Design the piece that joins a hub motor's stator to its fixed axle. z is 0 at the axle's collar and runs outboard.

Requirements:
- Axle seat 18 across, z 0 to 7.5, against the collar. It has a straight knurl, 18.04 across, for a press fit. Torque 14 N m.
- The stator stack with its end insulators fills z -14.5 to 11.5. Its bore is 64, with a flat 31 from the axis at 180°. It must be centred, kept from turning and stopped inboard.
- The coils begin at radius 38, the ring of joints at their outboard end at radius 35.
- Two sensor boards lie at z -18, held by M2.5 screws at radius 29, at 0°, 147° and 213°.
- Turning parts reach in from both sides: radius 20.5 up to z -8.5, and radius 18 from z 8.3 outward.
- Three 2 mm leads pass from the outboard side to the axle at z -5. The sensor boards' two cables, 2.6 and 2 mm thick, come to the same place from inboard, at radius 23.5.
- Heat from the windings should reach the axle.
- 400 a year.

The carrier is a ring on a thin web, turned from 6061-T6 aluminium, which conducts the windings' heat well. Seat and bore are turned in one chucking, so the stator runs true to the axle and keeps its air gap even.

The seat is 63.95 mm across and 26 mm long, so it centres both insulators along with the stack. A milled flat keys all three. A shoulder of radius 34 stops them inboard and stays 4 mm inside the coils.

Inside, the ring is open to radius 26. That clears the turning boss by 5.5 mm and leaves room for leads. The web is 4 mm thick, and a hub of radius 14 lengthens the axle seat to the full 7.5 mm. It ends 0.8 mm short of the turning part outboard. The 18 mm bore is pressed over the axle's knurl, which is 0.04 mm larger and takes the torque.

Six 10 mm windows at radius 20 let the leads through. The M2.5 threads are 6 mm deep in the ring's inboard end.

The part in OpenSCAD (millimetres):

```openscad
// Stator carrier.

$fn = 96;
eps = 0.01;

LEAD_IN = 0.5;
STACK_Z = -14;
STACK_L = 25;  // the stack is made up to this height, +0 / -0.5, whatever the sheet's gauge
STACK_END = STACK_Z + STACK_L;
STATOR_BORE_R = 32;
STATOR_FLAT = 31;
STACK_PLAY = 0.05;
INSULATOR_T = 0.5;
// the carrier pilots and keys both insulators with the stack
SEAT_Z = STACK_Z - INSULATOR_T;
SEAT_END = STACK_END + INSULATOR_T;
END_TURN = 3;
WINDING_Z = SEAT_Z - END_TURN;
SENSOR_Z = WINDING_Z - INSULATOR_T;  // the back of the sensor boards
KNURL_D = 18;
KNURL_L = 7.5;
CARRIER_IN_R = 26;
CARRIER_STOP_R = 34;
CARRIER_HUB_R = 14;
CARRIER_WEB = 4;
CARRIER_WINDOWS = 6;
CARRIER_WINDOW_D = 10;
CARRIER_WINDOW_R = 20;
SENSOR_SCREW_R = 29;
SENSOR_THREAD = 6;
ENCODER_SCREW_ANGLE = 33;
SENSOR_SCREWS = [0, 180 - ENCODER_SCREW_ANGLE, 180 + ENCODER_SCREW_ANGLE];

CARRIER_R = STATOR_BORE_R - STACK_PLAY / 2;
CARRIER_OUTSIDE = [
    [CARRIER_R - 0.3, SEAT_END],
    [CARRIER_R, SEAT_END - 0.3],
    [CARRIER_R, SEAT_Z],
    [CARRIER_STOP_R, SEAT_Z],
    [CARRIER_STOP_R, SENSOR_Z]
];
CARRIER_INSIDE = [
    [CARRIER_IN_R + 0.3, SENSOR_Z],
    [CARRIER_IN_R, SENSOR_Z + 0.3],
    [CARRIER_IN_R, 0],
    [KNURL_D / 2 + LEAD_IN, 0],
    [KNURL_D / 2, LEAD_IN],
    [KNURL_D / 2, KNURL_L]
];
recess = [
    [CARRIER_HUB_R, KNURL_L],
    [CARRIER_HUB_R, CARRIER_WEB],
    [CARRIER_IN_R, CARRIER_WEB],
    [CARRIER_IN_R, SEAT_END]
];

module key_flat() {
    translate([STACK_PLAY / 2 - STATOR_FLAT - 5, -CARRIER_R, SEAT_Z])
        cube([5, 2 * CARRIER_R, SEAT_END - SEAT_Z + eps]);
}

module windows() {
    for (i = [0 : CARRIER_WINDOWS - 1])
        rotate([0, 0, i * 360 / CARRIER_WINDOWS])
            translate([CARRIER_WINDOW_R, 0, -eps])
                cylinder(d = CARRIER_WINDOW_D, h = CARRIER_WEB + 2 * eps);
}

module sensor_screw_holes() {
    for (a = SENSOR_SCREWS)
        rotate([0, 0, a])
            translate([SENSOR_SCREW_R, 0, SENSOR_Z - eps]) {
                cylinder(d = 2.5, h = SENSOR_THREAD + eps);
                cylinder(d = 2.05, h = SENSOR_THREAD + 1.5 + eps);
            }
}

module carrier() {
    difference() {
        rotate_extrude($fn = 240)
            polygon(concat(CARRIER_OUTSIDE, CARRIER_INSIDE, recess));
        key_flat();  // keys the stack and its insulators
        windows();
        sensor_screw_holes();
    }
}

carrier();
```
